This is the fixed upright on one side of a two-stage lifting mast. Coordinates in mm: x from the fork face, forward positive; y outward from the truck's centre line; z from the floor.

- It stands on a leg root at z 72, against a wall face at x -162 and a side wall at y 394. A lifting-eye plate stands on its top at z 1390, y 382 to 394.
- The moving mast's foot roller, 75.2 in diameter, runs inside it: centre x -112, ring y 345 to 377, from z 118 to 918. A side roller runs on a face at y 382.
- It holds a top roller of the same size at x -94.6, z 1345, on a 25 mm spigot, clocked by a 6 mm dowel at z 1324. This roller is put in from above.
- The moving mast fills everything inside y 340. A rail on it, x -147.5 to -132.5, reaches out to y 375.
- Loads: 13.5 kN backward from the foot roller, 13.5 kN forward on the top roller, 6.2 kN m from the leg.
- 200 a year.

The foot roller needs two parallel tracks and a web for its side roller, so the part is a U section: 100 x 50 mm, 12 mm thick, sawn to 1,318 mm. Between the flanges are 76 mm, which leaves the roller 0.8 mm of play. Under 13.5 kN on a 30 mm line the track sees about 665 MPa, which calls for S355 rather than mild steel. The leg's 6.2 kN m over the section's 55,500 mm³ is 112 MPa, even without help from the walls.

The top roller reaches forward to x -57, past the front flange. That flange is therefore cut away from z 1210 to the top, with a 10 mm radius at the web, and the roller can be lowered in. The web is reamed to 25 mm for the spigot and 5.98 mm for the pressed dowel. The tracks are masked when the part is coated.

The part in build123d (millimetres):

```python
"""Far outer channel."""

from functools import cache
from build123d import *

HALF = 400
WALL = 6
INSIDE = HALF - WALL
SILL = 22
MAST_TOP = 1390
LEG_H = 50
CHANNEL_W, CHANNEL_H, CHANNEL_T = 100, 50, 12
OUTER_X = -112
ROLLER_D = 75.2
TOP_ROLLER_Z = 1345
NOTCH_Z = 1210
NOTCH_R = 10
DOWEL_HOLE = 5.98
DOWEL_R = 21
TOP_DOWEL_Z = TOP_ROLLER_Z - DOWEL_R
MAST_RAIL_X = -140
MAST_RAIL = (15, 35)
TOP_ROLLER_X = MAST_RAIL_X + (MAST_RAIL[0] + ROLLER_D) / 2 + 0.3
Y = Vector(0, 1, 0)
CUT = Mode.SUBTRACT


def level(z):
    """A sketch plane for (x, y); it extrudes upward."""
    return Plane.XY.offset(z)


def across(x):
    """A sketch plane for (y, z); it extrudes toward +x."""
    return Plane.YZ.offset(x)


def both_sides(half):
    """An outline that is symmetric in its first coordinate, from its half."""
    return [*half, *((-a, b, *r) for a, b, *r in reversed(half) if a)]


def outline(points, mode=Mode.ADD):
    """A polygon in the open sketch; a third figure rounds that corner."""
    face = Face(Wire.make_polygon([p[:2] for p in points]))
    for p in points:
        if len(p) > 2:
            face = face.fillet_2d(p[2], [face.vertices().sort_by_distance(p[:2])[0]])
    add(face, mode=mode)


def window(a, b, wide, high, r, mode=CUT):
    with Locations((a, b)):
        RectangleRounded(wide, high, r, mode=mode)


def rod(d, at, way, long):
    return Solid.make_cylinder(d / 2, long, Plane(origin=Vector(at), z_dir=Vector(way)))


def holes(d, mouths, way, deep):
    add([rod(d, at, way, deep) for at in mouths], mode=CUT)


LEG_TOP = SILL + LEG_H


def channel(x, y, side, low, high):
    """A mast channel in the open part: its web's outer face at y, its flanges toward the middle."""
    with BuildSketch(level(low)) as section:
        outline([(x + u, side * (y - v)) for u, v in both_sides([(CHANNEL_W / 2, 0), (CHANNEL_W / 2, CHANNEL_H), (CHANNEL_W / 2 - CHANNEL_T, CHANNEL_H), (CHANNEL_W / 2 - CHANNEL_T, CHANNEL_T)])])
    extrude(section.sketch, amount=high - low)


def outer_channel(side):
    with BuildPart() as part:
        channel(OUTER_X, INSIDE, side, LEG_TOP, MAST_TOP)
        with BuildSketch(across(OUTER_X + CHANNEL_W / 2)):
            window(side * (INSIDE - CHANNEL_T - 30), NOTCH_Z + 100, 60, 200, NOTCH_R, Mode.ADD)  # the top roller's notch
        extrude(amount=-CHANNEL_T, mode=CUT)
        holes(25, [(TOP_ROLLER_X, side * INSIDE, TOP_ROLLER_Z)], -side * Y, CHANNEL_T)
        holes(DOWEL_HOLE, [(TOP_ROLLER_X, side * INSIDE, TOP_DOWEL_Z)], -side * Y, CHANNEL_T)
    return part.part


@cache
def make_far_outer_channel():
    return outer_channel(1)


result = make_far_outer_channel()
```
